- Catches what a scrubber's rear brush throws back; hirers slide it out sideways and empty it.
- Datum: a steel channel's ledge, back wall and closed end (mm).
- Channel: roof 69 above the ledge; ledge 32.5 deep; open end 418.5 from the closed end.
- The brush hood's rear face is 44 ahead of the back wall; its lower edge is 52 above the ledge. Its two end plates, 8 thick and 404 apart, reach 1 further back, to 43 ahead of the back wall, from below the ledge to 64 above it.
- Brush: 70 diameter, 410 long, axis 20 above the ledge; its back is 51 ahead of the back wall.
- A 10.5 hole in the ledge, 395.5 from the closed end and 21.5 from the back wall, can hold the tray in place.
- An outer cover stands 459 from the closed end.
- Up to 1 kg of wet grit; cleaner; drops.
- It must not go in the wrong way round. 1,500 a year.

Wet grit, cleaner and drops suit polypropylene, moulded 2.5 mm thick with about 1 degree of taper.

The box is 420 x 42 x 66 mm: it spans the brush and leaves 1.5 mm to the hood, but only 0.5 mm to the hood's end plates and 0.5 mm to the back wall. Its front wall stops at 34 mm, so dirt enters through the 18 mm below the hood's edge, and about 0.45 litre stays behind the sill. Ten 4 mm holes drain the water.

A 2 mm cone under the floor drops into the ledge's hole. The 3 mm below the roof lets a hand lift the tray over it.

The grip is a flat tab 28 mm long with a 20 mm finger hole, and it ends inside the cover. It also sticks out 8 mm to the rear. Pushed in grip first, that overhang faces forward and meets the hood, so the tray can't go in reversed.

The part in CadQuery (millimetres):

```python
"""Debris tray. Spans the brushes. Its grip stands out rearward, so that it can't go in the wrong way round; a cone under its floor drops into the channel's ledge.
The origin is the middle of the box's rim: the ledge lies at z = -66, the back wall at y = 21.5 and the closed end at x = 210.5."""

import math
import cadquery as cq

DEBRIS, DEBRIS_SILL, DEBRIS_WALL, DEBRIS_GRIP = (420, 42, 66), 34, 2.5, 28
DETENT_X = -185
DETENT_D = 10
DETENT_HEIGHT = 2


def pad(width, height, r):
    """A rounded rectangle."""
    return cq.Sketch().rect(width, height).vertices().fillet(r)


def debris_skin(inset):
    width, length, depth = DEBRIS
    sections = [
        pad(width - 2 * less, length - 2 * less, 6 - less).moved(cq.Location(cq.Vector(0, 0, z)))
        for z, less in ((0, inset), (inset - depth, inset + 1.2))
    ]
    return cq.Workplane("XY").placeSketch(*sections).loft(ruled=True)


def debris_mouth():
    width, length, depth = DEBRIS
    corners = [(8 - width / 2, 1), (9 - width / 2, DEBRIS_SILL - depth), (width / 2 - 9, DEBRIS_SILL - depth), (width / 2 - 8, 1)]
    profile = cq.Sketch().polygon(corners + corners[:1]).vertices("<Y").fillet(4)
    return cq.Workplane("XZ").placeSketch(profile).extrude(length)


width, length, depth = DEBRIS

grip = (
    cq.Workplane("XY", origin=(-width / 2 - DEBRIS_GRIP, -length / 2, -DEBRIS_WALL))
    .box(DEBRIS_GRIP + 1, length + 8, DEBRIS_WALL, centered=False)
    .edges("|Z")
    .fillet(6)
)
finger_hole = (
    cq.Workplane("XY", origin=(-(width + DEBRIS_GRIP) / 2, 0, 0))
    .circle(20 / 2)
    .extrude(-DEBRIS_WALL)
)
detent = cq.Solid.makeCone(
    DETENT_D / 2,
    DETENT_D / 2 - DETENT_HEIGHT * math.tan(math.radians(50)),
    DETENT_HEIGHT,
    pnt=cq.Vector(DETENT_X, 0, -depth),
    dir=cq.Vector(0, 0, -1),
)
drain_holes = (
    cq.Workplane("XY", origin=(0, -15, -depth))
    .rarray(40, 1, 10, 1)
    .circle(4 / 2)
    .extrude(DEBRIS_WALL)
)

tray = (
    debris_skin(0)
    .union(grip)
    .cut(debris_skin(DEBRIS_WALL))
    .cut(debris_mouth())
    .cut(finger_hole)
    .union(cq.Workplane(obj=detent))
    .cut(drain_holes)
)

result = tray
```
